A locked plier has to be freed with one finger. This lever lies inside the moving handle and rocks on a 2.5 mm cross pin, which is the datum; x runs rearward, y up, out of the handle.

The handle is 9 mm wide inside, narrowing to 8.4 mm at x = -18. Its floor lies at y = -5 there and falls away toward the rear by 6.3 degrees. When the tool locks, a hump on the toggle link lands on the lever at x = -17, y = -3.5, and presses down with up to 190 N. To unlock, the hump must be lifted by at least 0.8 mm.

The finger presses near the rear end. Normal effort should be about a third of the hump's force; allow for a rough push of 150 N. A stop in the handle's grip ends the stroke at 6.6 degrees. The grip's slot is 9.2 mm wide, and the lever may reach x = 50.

Damp, oily use. 200,000 a year.

The leverage fixes the length: with the hump 17 mm ahead of the pin, a paddle that ends 48 mm behind it gives 2.8 to 1. A 6.6 degree stroke lifts the hump 17 × sin 6.6° = 2.0 mm, well over the 0.8 mm needed.

I press it from 1.5 mm C45 as a shallow channel, 8.7 mm wide outside, with walls that rise to carry the pin. The hole is 2.8 mm, so it turns freely.

The nose is a flat tongue without walls. Its end rests on the handle's floor almost under the hump, so the locking load passes straight through and hardly bends it.

The paddle's walls run out toward the rear. About 28 mm behind the pin a 150 N push, 18 mm further back, bends a modulus of some 3.5 mm³ to about 770 MPa. That asks for hardening, to 45 HRC. The end is rounded for the finger, and the lever is nickel plated.

The part in FreeCAD (millimetres):

```python
"""Release lever."""

from math import atan2, cos, sin, tan
import FreeCAD as App
import Part
from FreeCAD import Vector

SHEET = 1.5
PIN_D = 2.5
LEVER_DROP = 5
LEVER_R = 0.8
NOSE_X = -18
NOSE_W = 4.2
LEVER_END = 48
PADDLE_W = 8.7
LEVER_W, LEVER_HOLE = PADDLE_W - 2 * SHEET, PIN_D + 0.3
LEVER_X = (NOSE_X - 3, LEVER_END + 3)  # as pressed, before its ends are trimmed
LEVER_BACK = [(LEVER_X[0], -LEVER_DROP, 0), (36, -LEVER_DROP, 40), (LEVER_X[1], -LEVER_DROP - 1.5, 0)]
LEVER_WIDTHS = [(LEVER_X[0], NOSE_W, 0), (-9, LEVER_W, 20), (LEVER_X[1], LEVER_W, 0)]
LEVER_SIDE = [(NOSE_X, -10, 0), (NOSE_X, -3.4, 0), (-14.5, -3.4, 5), (-1, 4.8, 4), (13, -1.2, 25), (33, -3.2, 20), (36, -3.2, 10), (LEVER_X[1], -4.7, 0), (LEVER_X[1], -10, 0)]


def profile(corners):
    """A closed outline through corners (x, y, radius), the first of them sharp."""
    first = here = Vector(*corners[0][:2], 0)
    edges = []
    for before, (x, y, radius), after in zip(corners, corners[1:], corners[2:] + corners[:1]):
        corner = Vector(x, y, 0)
        if not radius:
            edges.append(Part.LineSegment(here, corner).toShape())
            here = corner
            continue
        back = (Vector(*before[:2], 0) - corner).normalize()
        ahead = (Vector(*after[:2], 0) - corner).normalize()
        half = back.getAngle(ahead) / 2
        reach = radius / tan(half)
        start, end = corner + back * reach, corner + ahead * reach
        middle = corner + (back + ahead).normalize() * (radius / sin(half) - radius)
        edges.append(Part.LineSegment(here, start).toShape())
        edges.append(Part.Arc(start, middle, end).toShape())
        here = end
    edges.append(Part.LineSegment(here, first).toShape())
    return Part.Face(Part.Wire(edges))


def prism(corners, length):
    """A profile on the XY plane, drawn out by length to both sides."""
    face = profile(corners).translated(Vector(0, 0, -length))
    return face.extrude(Vector(0, 0, 2 * length))


def plan_prism(corners, length):
    """A profile on the XZ plane, drawn out by length to both sides."""
    return prism(corners, length).rotated(Vector(0, 0, 0), Vector(1, 0, 0), 90)


def shifted(line, distance):
    """A line with one knee, moved up square to itself by distance."""
    slope = lambda a, b: atan2(b[1] - a[1], b[0] - a[0])
    first, last = slope(*line[:2]), slope(*line[1:])
    (x0, y0, _), (xk, yk, rk), (x1, y1, _) = line
    lift, lean = distance / cos((first - last) / 2), (first + last) / 2
    knee = (xk - lift * sin(lean), yk + lift * cos(lean), rk + distance)
    return [(x0, y0 + distance / cos(first), 0), knee, (x1, y1 + distance / cos(last), 0)]


def trough(back, widths, r, inset=0, top=25):
    """The solid inside a pressed channel's outer skin, or with inset = SHEET inside its inner skin. back and widths are (x, y or inside width, radius)."""
    floor = shifted(back, inset)
    side = shifted([(x, w / 2 + SHEET, radius) for x, w, radius in widths], -inset)

    plan = plan_prism([(x, -z, radius) for x, z, radius in side] + side[::-1], 40)
    body = prism([*floor, (floor[-1][0], top, 0), (floor[0][0], top, 0)], 8).common(plan)
    edges = [
        e
        for e in body.Edges
        if abs(e.CenterOfMass.z) > 1 and e.CenterOfMass.y < top - 1 and e.BoundBox.XLength > 0.01
    ]
    return body.makeFillet(r + SHEET - inset, edges)


z, x = PADDLE_W / 2 + 0.1, LEVER_X[0]
result = (
    trough(LEVER_BACK, LEVER_WIDTHS, LEVER_R)
    .cut(trough(LEVER_BACK, LEVER_WIDTHS, LEVER_R, SHEET))
    .common(prism(LEVER_SIDE, 8))
    .common(plan_prism([(x, -z, 0), (LEVER_END, -z, z - 0.2), (LEVER_END, z, z - 0.2), (x, z, 0)], 20))
    .cut(Part.makeCylinder(LEVER_HOLE / 2, 16, Vector(0, 0, -8)))
    .removeSplitter()
)
Part.show(result)
```
